Between the two planetary stages of a screwdriver spindle, this pinion takes 0.38 N m at stall from a carrier disc and drives three 18-tooth planets of module 0.4, 6 mm wide, on a 7.2 mm radius. The carrier is 4 mm thick with a through hexagon 5 mm across flats; measured from its front face, the planets lie 0.1 to 6.1 mm ahead and the next carrier begins at 6.2 mm, while other planets run directly behind the disc. It turns at up to 4,000 rpm in grease, both ways, and 1,200 are made a year.

The planets' radius gives the pinion 18 teeth as well. It is 6 mm wide, sits with its shoulder on the carrier's face and stays 0.2 mm short of the next carrier.

The torque comes in through a hexagonal tail, 4.95 mm across flats, bonded into the carrier. The bond only holds it in place; the flats carry the torque, with about 17 MPa of shear in the tail. At 3.8 mm it ends just inside the disc, clear of the gears behind, and its end is chamfered for entry.

The hexagon measures 5.7 mm over its corners, less than the teeth's root circle of 6.2 mm. So the hob can run out over the tail, and the teeth keep their full depth up to the shoulder.

Each tooth in mesh carries 35 N, 47 MPa at the root. The sun meets three planets a turn and wears first, so it is of 16MnCr5 with case-hardened teeth.

The part in build123d (millimetres):

```python
"""Second sun. z = 0 is the teeth's front end and z runs rearward: the carrier's front face lies at z = 6, and the tail behind it."""

import math
from build123d import *

CHAMFER = 0.3
RUN = 0.05  # clearance of running and bonded fits
MODULE = 0.4
SUN_TEETH = 18
PRESSURE_ANGLE, BACKLASH, TOOTH_CHAMFER = 20, 0.03, 0.2
SUN_D = MODULE * (SUN_TEETH + 2)
OUTPUT_FACE = 6
CARRIER_T = 4
SUN_HEX = 5
SUN_L = OUTPUT_FACE + CARRIER_T - 0.2
SUN_OUTSIDE = [(SUN_D, OUTPUT_FACE, TOOTH_CHAMFER), (6, SUN_L, 0.6)]


def contour(steps, inside=False):
    """The corners (diameter, z) of a stepped outside or bore, with a chamfer on each edge that stands out."""
    way, points, start = -1 if inside else 1, [], 0
    for k, (d, end, *own) in enumerate(steps):
        rises = [way * (d - steps[j][0]) / 2 if 0 <= j < len(steps) else math.inf for j in (k - 1, k + 1)]
        first, last = (max(0, min(own[0] if own else CHAMFER, rise)) for rise in rises)
        first, lead = (rises[0], rises[0] / math.tan(math.radians(own[1]))) if own[1:] else (first, first)
        points += [(d - 2 * way * first, start), (d, start + lead), (d, end - last), (d - 2 * way * last, end)]
        start = end
    points = [(round(d, 4), round(z, 4)) for d, z in points]
    points = [p for k, p in enumerate(points) if k == 0 or p != points[k - 1]]
    return [p for k, p in enumerate(points) if not (0 < k < len(points) - 1 and points[k - 1][0] == p[0] == points[k + 1][0])]


def half_section(outside, bore=None, grooves=(), recesses=()):
    """The sketch of a turned piece, with grooves in its outside and recesses in its bore."""
    inner = contour(bore, True) if bore else [(0, 0), (0, outside[-1][1])]
    with BuildSketch(Plane.XZ) as section:
        with BuildLine():
            Polyline([(d / 2, z) for d, z in contour(outside) + inner[::-1]], close=True)
        make_face()
        for cuts, side in ((grooves, Align.MIN), (recesses, Align.MAX)):
            for d, start, end in cuts:
                with Locations((d / 2, start)):
                    Rectangle(d / 2, end - start, align=(side, Align.MIN), mode=Mode.SUBTRACT)
    return section.sketch


def polar(radius, angle):
    return radius * math.cos(math.radians(angle)), radius * math.sin(math.radians(angle))


def flanks(teeth, inner_d, outer_d, thinner):
    """For each involute tooth its two flanks, as three points each, and a fourth at the foot if that lies inside the base circle. The first tooth lies on +x."""
    base = MODULE * teeth / 2 * math.cos(math.radians(PRESSURE_ANGLE))
    involute = lambda angle: math.tan(angle) - angle
    half = lambda r: math.degrees((math.pi / 2 - thinner / MODULE) / teeth + involute(math.radians(PRESSURE_ANGLE)) - involute(math.acos(min(1, base / r))))
    radii = (max(base, inner_d / 2), MODULE * teeth / 2, outer_d / 2)
    foot = [inner_d / 2] * (inner_d / 2 < base)
    return [([polar(r, k * 360 / teeth - half(r)) for r in (*foot, *radii)], [polar(r, k * 360 / teeth + half(r)) for r in (*foot, *radii)[::-1]]) for k in range(teeth)]


def toothed(teeth, inner_d, outer_d, thinner=BACKLASH):
    """The sketch of a spur gear, or of the room inside a ring gear."""
    sides = flanks(teeth, inner_d, outer_d, thinner)
    with BuildSketch() as wheel:
        with BuildLine():
            for (up, down), (following, _) in zip(sides, sides[1:] + sides[:1]):
                if len(up) > 3:
                    Line(up[:2])
                    Line(down[-2:])
                ThreePointArc(up[-3:])
                RadiusArc(up[-1], down[0], -outer_d / 2)
                ThreePointArc(down[:3])
                RadiusArc(down[-1], following[0], -inner_d / 2)
        make_face()
    return wheel.sketch


def spur(teeth):
    return toothed(teeth, MODULE * (teeth - 2.5), MODULE * (teeth + 2))


with BuildPart() as sun:
    extrude(spur(SUN_TEETH), OUTPUT_FACE, dir=(0, 0, 1))
    with BuildSketch(Plane.XY.offset(OUTPUT_FACE)):
        RegularPolygon((SUN_HEX - RUN) / 2, 6, major_radius=False)
    extrude(amount=SUN_L - OUTPUT_FACE)
    revolve(half_section([(SUN_D + 0.01, *SUN_OUTSIDE[0][1:]), SUN_OUTSIDE[1]]), Axis.Z, mode=Mode.INTERSECT)

result = sun.part
```
